A hand pipette hangs on the user's finger by a hook of white ABS. The hook is hollow from above, and this part closes it and shows the blue range colour.

- Seat: a barrel of 28 mm radius, its axis across the hook. Datum: the middle of the opening, on the seat's surface; the axis lies 5.3 mm toward the handle and 27.5 mm below it.
- Recess above the seat, in plan: 17.0 mm long, 11.8 mm wide at the hook's end and 13.8 mm at its root, with corner radii of 4.6 and 2.3 mm.
- Opening inside the recess: 15.2 mm long, 10.0 and 12.0 mm wide, free for 1.8 mm below the seat.
- The hook's crown stands up to 1.5 mm above the seat, and falls nearly to it at the hook's end.
- No working load, but it must never come off. Wiped with 70% ethanol.
- 50,000 a year.

The cover has to stay on for good and carry a colour, so it is moulded in blue ABS. That is the hook's own material, and solvent cement can fuse the two.

The plate is 1.5 mm thick and follows the 28 mm barrel, which keeps it close to the hook's crown over most of its length; at the hook's end it stands proud. Its outline is 16.8 mm long and 11.6 to 13.6 mm wide, leaving 0.1 mm all round in the recess. The upper edge is rounded by 0.7 mm, so the finger and the wiping cloth meet no sharp step.

A skirt about 1 mm thick reaches 1.6 mm below the seat. With 0.08 mm of play in the opening, it locates the cover while the cement sets, and it stays 0.2 mm off the opening's floor, so the plate itself seats. The mould parts on the barrel of the underside.

The model, in CadQuery:

```python
"""Hook cover. Drawn at its place in the pipette, then moved: the finished part's origin is 3.5 mm below the brief's datum, with Z up and X toward the handle."""

import cadquery as cq

COVER_X, COVER_Z, COVER_L, COVER_T = -17.8, 112, 16.8, 1.5
COVER_ENDS = ((5.8, 4.5), (6.8, 2.2))  # half width and corner radius, at the hook's end and at its root
COVER_SEAT = (-12.5, 88, 28)  # centre x, z and radius of the barrel that it lies on
COVER_LIP, COVER_SKIRT, COVER_PLAY = 0.8, 1.6, 0.08


def cover_seat(lift=0):
    """The barrel on which the hook cover lies."""
    x, z, r = COVER_SEAT
    plane = cq.Plane(origin=(x, -20, z), xDir=(0, 0, -1), normal=(0, 1, 0))
    return cq.Workplane(plane).circle(r + lift).extrude(40)


def cover_prism(inset):
    """The hook cover's outline, drawn down through the hook. It widens toward the root, which is cored under it."""
    x, (narrow, wide) = COVER_L / 2 - inset, (half - inset for half, _ in COVER_ENDS)
    plan = cq.Sketch().polygon([(-x, -narrow), (x, -wide), (x, wide), (-x, narrow), (-x, -narrow)])
    for end, (_, radius) in zip(("<X", ">X"), COVER_ENDS):
        plan = plan.reset().vertices(end).fillet(radius - inset)
    return cq.Workplane("XY", origin=(COVER_X, 0, 120)).placeSketch(plan.reset()).extrude(-18)


plate = (
    cover_prism(0)
    .intersect(cover_seat(COVER_T))
    .faces(">Z")
    .edges()
    .fillet(0.7)
    .cut(cover_seat())
)
skirt = cover_prism(COVER_LIP + COVER_PLAY).cut(cover_prism(COVER_LIP + 1.1))  # locates it for cementing
plate = plate.union(skirt.intersect(cover_seat(0.3)).cut(cover_seat(-COVER_SKIRT)))

result = plate.translate((-COVER_X, 0, -COVER_Z))
```
